Glue comes in plastic 300 ml cartridges, 49 to 50 mm outside and 212 to 218 mm long, and air at up to 4 bar pushes it out. This part surrounds the cartridge and ties the cup under it to the cap above it. The cartridge stands in the cup, 14 mm below the cup's seat for this part. The cap's seat may not come lower than the longest cartridge. Cup and cap both have internal M56 x 1.5 threads, 10 mm long, which begin 4 mm from their seats. Air acts on the cap's plug, 45.5 mm across, whose O-ring seals in the cartridge's bore, 47 mm at most, 10 mm below the cap's seat; this pushes the cap up with 690 N. Operators change cartridges several times a day with sticky gloves. Sixty machines a year, one each.

The longest cartridge, 218, stands 14 down in the cup, so its top is 204 above the seat. That sets the length: 204, with the cap's seat exactly level with it.

Drawn 6061 tube, 56 x 51, needs turning only at its ends. The bore leaves 0.5 around the thickest cartridge, enough to slide it in, yet close enough to back it up if the pressure swells it.

Each end carries M56 x 1.5 over 14 mm, which covers the mating thread from 4 to 14. Behind it a groove 3 wide and 53.8 across lets the threading tool run out. That is the weakest section, with 230 mm² of metal; 690 N makes 3 MPa there. A 1 mm chamfer at each end helps the cap start on its thread.

If someone unscrews the cap with the air on, the O-ring leaves the longest cartridge after 10 mm, while 3 mm of thread, two turns, still hold. From a closed tube the air would leak out only slowly, past the threads and under the cartridge; at 4 bar it would push on the whole 51 bore with 820 N and could throw the cap off. So two 6 mm holes vent the tube through its wall, opposite each other at mid-length, where neither cup nor cap covers them. The air reaches them down the gap round the cartridge. With 0.5 of gap, it has 2 x π x 6 x 0.5 = 19 mm² to leave by at their edges, against 5 mm² in the 2.5 bore of the air tube that feeds it, so the pressure can't stay up. If the cartridge lies against one hole, the other is open. The holes leave 390 mm² of metal, more than the grooves do, and are deburred inside so that cartridges slide past.

Both ends are alike, so the tube can't be fitted the wrong way up. But nothing in its shape keeps it from turning out of the cup when the cap is unscrewed, so its lower thread is set in the cup with medium threadlocker. This cures poorly on anodised threads, so they get an activator first. Black anodising protects the threads from wear and solvent.

CAD program (CadQuery, mm):

```python
"""Barrel, centred on its mid-length: it meets the cup's seat at z = -102 and the cap's at z = 102."""

import cadquery as cq

BARREL_D = 56
BARREL_BORE = 51
BARREL_L = 204
BARREL_THREAD = 14
VENT_D = 6


def turned(points):
    """A section in diameter and z, revolved."""
    return cq.Workplane("XZ").polyline([(d / 2, z) for d, z in points]).close().revolve(360, (0, 0, 0), (0, 1, 0))


end, run_out = BARREL_L / 2, BARREL_L / 2 - BARREL_THREAD
half = [(BARREL_D, run_out - 3), (BARREL_D - 2.2, run_out - 3), (BARREL_D - 2.2, run_out), (BARREL_D, run_out), (BARREL_D, end - 1), (BARREL_D - 2, end), (BARREL_BORE, end)]
barrel = turned(half + [(d, -z) for d, z in half[::-1]])
vents = cq.Workplane("XZ").circle(VENT_D / 2).extrude(BARREL_D / 2 + 1, both=True)
barrel = barrel.cut(vents)  # two vents, opposite each other at mid-length

result = barrel
```
